- Backs the thin steel side wall at each short end of a bonded laboratory table top, so that the wall does not drum, and helps join the top and bottom skins at the edge.
- Datum: the inner face of the steel wall, which is 2 mm thick.
- The bonded plates inside the top end 12 mm from the datum and must not be touched.
- The skins' inner faces are 136.1 mm apart.
- The members along the two long sides are 922 mm apart, inside to inside.
- The rest of the top is bonded with epoxy. No load beyond handling; dry room air, enclosed on all sides.
- 600 a year, as cheap as possible.

With no real load and a closed, dry place, this can be a plain board. MDF is cheap and flat, has little ring of its own and takes epoxy well. Steel or aluminium would add cost and could ring with the wall.

Of the 12 mm available, a stock 10 mm board takes most and leaves 2 mm to the plates inside, so vibration has no short cut to the wall. Its edges also give the skins a 10 mm wide glue line, where the wall alone offers 2 mm.

The board is sawn to 922 x 136.1 mm and fills the space between the skins and between the long sides. It needs no holes, rebates or finish.

The model, in OpenSCAD:

```openscad
// Short liner.

$fn = 96;

WIDTH = 950;
TOP_T = 145;
SKIN_T = 3.9;
BOTTOM_T = 5;
WALL_IN = 2;
WALL_T = 2;
LINER_T = 10;
WALL_H = TOP_T - SKIN_T - BOTTOM_T;
INNER_W = WIDTH - 2 * (WALL_IN + WALL_T + LINER_T);
length = INNER_W;
width = WALL_H;
thickness = LINER_T;

translate([-length / 2, -width / 2, 0])
    cube([length, width, thickness]);
```
